Design the brace that holds a slitting machine's upright square to its table, both of them plates 12 mm thick; the machine has two, 80 a year. From the corner where the upright's rear face meets the table's top, M6 screws come up through the table at 38 and 148 behind the upright, and others come through the upright at 50 and 230 above the table, while other parts limit the brace to 198 back and 268 up. Two winding shafts overhang the upright's other side, each with 150 N at 172 in front of its face, and one brace may have to hold both; the machine stands in a dry room and has to stay light.

Two shafts tip the upright forward with 2 × 150 N × 0.172 m = 52 N m. The upper screw, 230 above the table, holds that with about 225 N, which is little for an M6. The brace is there for stiffness and squareness.

It is a C45 plate, 188 deep and 265 high, which uses most of the room. Its lower and front edges are milled square to each other, since they set the upright's angle. The M6 threads enter these edges, and a thickness of 12 leaves 3 of steel on each side of them.

The outer corner would carry almost nothing, so the edge slopes from 30 above the table to 30 behind the upright. That saves about 1.7 kg a brace.

Three 6.6 mm holes through the plate hold it down on the milling machine, so that the cutter can go round the whole outline. Nickel plating keeps off rust.

The model, in build123d:

```python
"""Brace."""

from build123d import *

def both(size, middle=0):
    return (middle - size, middle + size)


PITCH = {3: 0.5, 4: 0.7, 5: 0.8, 6: 1, 8: 1.25, 10: 1.5}
CORE = {3: 2.5, 4: 3.3, 5: 4.2, 6: 5, 8: 6.8, 10: 8.5}
CLEAR = {3: 3.4, 4: 4.5, 5: 5.5, 6: 6.6, 8: 9}
TABLE_Z = 560
PLATE = 12
BRACE_L = 188
BRACE_H = 265
BRACE_TOE, BRACE_R = 30, 10
BRACE_YS, BRACE_ZS, BRACE_HOLES = (50, 160), (610, 790), [(40, 40), (130, 40), (40, 180)]
CUT = Mode.SUBTRACT
UNDER = (Align.CENTER, Align.CENTER, Align.MAX)


def up(x=0, y=0, z=0, spin=0):
    return Pos(x, y, z) * Rot(0, 0, spin)


def down(x=0, y=0, z=0, spin=0):
    return Pos(x, y, z) * Rot(180, 0, 0) * Rot(0, 0, spin)


def front(x=0, y=0, z=0, spin=0):
    return Pos(x, y, z) * Rot(90, 0, 0) * Rot(0, 0, spin)


def right(x=0, y=0, z=0, spin=0):
    return up(x, y, z, 90) * front(spin=spin)


def rights(points, x):
    return [right(x, y, z) for y, z in points]


def outline(*corners):
    """Corners (u, v) or (u, v, radius), anticlockwise."""
    with BuildSketch() as sketch:
        Polygon(*[corner[:2] for corner in corners], align=None)
        for u, v, radius in (corner for corner in corners if len(corner) == 3):
            fillet(sketch.vertices().sort_by_distance((u, v, 0))[0], radius)
    return sketch.sketch


def pad(sketch, z0, z1, place=Location(), mode=Mode.ADD):
    add(extrude(place * Pos(0, 0, z0) * sketch, z1 - z0, dir=Plane(place).z_dir, mode=Mode.PRIVATE), mode=mode)


def holes(places, diameter, depth):
    with Locations(*places):
        Cylinder(diameter / 2, depth, align=UNDER, mode=CUT)


def blind(places, diameter, depth):
    holes(places, diameter, depth)
    with Locations(*[place * Pos(0, 0, -depth) for place in places]):
        Cone(0, diameter / 2, 0.3 * diameter, align=UNDER, mode=CUT)


def tapped(places, thread, depth):
    blind(places, CORE[thread], depth + 2 * PITCH[thread])
    holes(places, thread, depth)


with BuildPart() as brace:
    pad(outline((0, 0), (BRACE_L, 0), (BRACE_L, BRACE_TOE, BRACE_R), (BRACE_TOE, BRACE_H, BRACE_R), (0, BRACE_H)), *both(PLATE / 2), right())
    tapped([down(0, y - PLATE) for y in BRACE_YS] + [front(z=z - TABLE_Z) for z in BRACE_ZS], 6, 15)
    holes(rights(BRACE_HOLES, PLATE / 2), CLEAR[6], PLATE)  # tooling holes

result = brace.part
```
